- Runs under a cast-iron bed, holds a vise jaw down on it and takes the cylinder's push.
- Datum: foot of the jaw's gripping face on the table. x runs back along the jaw, z up.
- Bed: a 44 mm slot through a 20 mm thick top. Below it there is room 72 mm wide. With the jaw shut, the slot ends at x = -4 mm and the room at x = -14 mm, with corners of 8.5 and 22 mm radius.
- Jaw: 73 mm long, with two M10 screws coming down at x = 37 and 59 mm.
- Cylinder rod: M20 x 1.5, 30 mm long, shouldered against the slider at x = 73, z = -49 mm.
- Load: 6.2 kN along x from the rod, resisted up to 100 mm above the table.
- Stroke 205 mm, among chips and coolant, oiled daily.
- 400 a year.

Rod and bar push 149 mm apart in height, so the jaw tries to lift at its face. The slider must hold it down with lips under the bed.

It is a T-shaped block of C45, milled from bright square bar. Top, neck and lips are cut from one zero, because their distances set the play: a 43.9 mm neck in the 44 mm slot, and lips 20.08 mm below the table.

The lips reach 13 mm under the bed on each side. The moment of 6.2 kN x 149 mm, over a lever of about 57 mm, presses them up with some 16 kN. Spread over their front half that is about 18 MPa on average, which oiled iron stands.

The block starts at x = 5 mm, 9 mm from the slot's end, and so clears its 8.5 mm corners; the lips clear the room's 22 mm corners by 0.8 mm. The block is 68 mm high, which leaves 9 mm of steel under the rod's thread. That thread is 33 mm deep, so the shoulder seats first.

CAD program (build123d, mm):

```python
"""Jaw slider."""

from build123d import *

G1_8, G1_4, G3_8, G1_2, UNF3_4 = 9.73, 13.16, 16.66, 20.96, 19.05
PITCH = {4: 0.7, 5: 0.8, 6: 1, 8: 1.25, 10: 1.5, 12: 1.75, 16: 2, 20: 2.5, G1_8: 0.907, G1_4: 1.337, G3_8: 1.337, G1_2: 1.814, UNF3_4: 1.588}
FINE = 1.5
DRILL_POINT = 0.3  # diameters
BED_TOP = 20
JAW_L = 73
SLOT_W = 44
LIP_HALF = 36
SLIDER_NECK = SLOT_W - 0.1
SLIDER_LIP = BED_TOP + 0.08
JAW_BOLTS = (37, 59)
RAM_DROP = 49
ROD_THREAD = 20
X, Y, Z = Vector(1, 0, 0), Vector(0, 1, 0), Vector(0, 0, 1)
CUT = Mode.SUBTRACT
ON_BASE = (Align.CENTER, Align.CENTER, Align.MIN)


def facing(at, way, x=None):
    """A place whose z axis points along way."""
    way = Vector(way).normalized()
    across = Y if abs(way.X) > 0.9 else X
    return Location(Plane(Vector(at), x_dir=x or across - way * way.dot(across), z_dir=way))


def bosses(d, places, way, length, mode=Mode.ADD):
    with Locations(*[facing(p, way) for p in places]):
        Cylinder(d / 2, length, align=ON_BASE, mode=mode)


def holes(d, places, way, depth):
    bosses(d, places, way, depth, CUT)


def outline(points, plane=Plane.XY):
    """A closed sketch through (u, v) or (u, v, corner radius)."""
    with BuildSketch(plane) as sketch:
        Polygon(*[p[:2] for p in points], align=None)
        for u, v, radius in (p for p in points if len(p) == 3 and p[2]):
            fillet(sketch.vertices().sort_by_distance((u, v, 0))[0], radius)
    return sketch.sketch


def prism(points, axis, start, end, mode=Mode.ADD):
    """An outline in (y, z), (x, z) or (x, y), extruded along "x", "y" or "z"."""
    plane, way = {"x": (Plane.YZ.offset(start), X), "y": (Plane.XZ.offset(-start), Y), "z": (Plane.XY.offset(start), Z)}[axis]
    extrude(outline(points, plane), end - start, dir=way, mode=mode)


def turned(points, mode=Mode.ADD, at=Location()):
    """An outline in (radius, z), revolved about z."""
    plane = Plane(at)
    revolve(outline(points, Plane(plane.origin, x_dir=plane.x_dir, z_dir=-plane.y_dir)), Axis(plane.origin, plane.z_dir), mode=mode)


def drilled(d, places, way, depth):
    """Blind holes that end in the drill's point."""
    with BuildPart() as drill:
        turned([(0, 0), (d / 2, 0), (d / 2, depth), (0, depth + DRILL_POINT * d)])
    add([facing(place, way) * drill.part for place in places], mode=CUT)


def tap_drill(d, pitch=None):
    return round(d - (pitch or PITCH[d]) + 0.001, 1)


def tapped(d, places, way, depth, pitch=None):
    """Blind threads, drilled three pitches deeper."""
    holes(d, places, way, depth)
    drilled(tap_drill(d, pitch), places, way, depth + round(3 * (pitch or PITCH[d]), 1))


with BuildPart() as part:
    neck, lip, half = SLIDER_NECK / 2, -SLIDER_LIP, LIP_HALF - 1
    prism([(-neck, 0), (neck, 0), (neck, lip), (half, lip), (half, -68), (-half, -68), (-half, lip), (-neck, lip)], "x", 5, JAW_L)
    tapped(10, [(x, 0, 0) for x in JAW_BOLTS], -Z, 20)
    tapped(ROD_THREAD, [(JAW_L, 0, -RAM_DROP)], -X, 33, FINE)

result = part.part
```
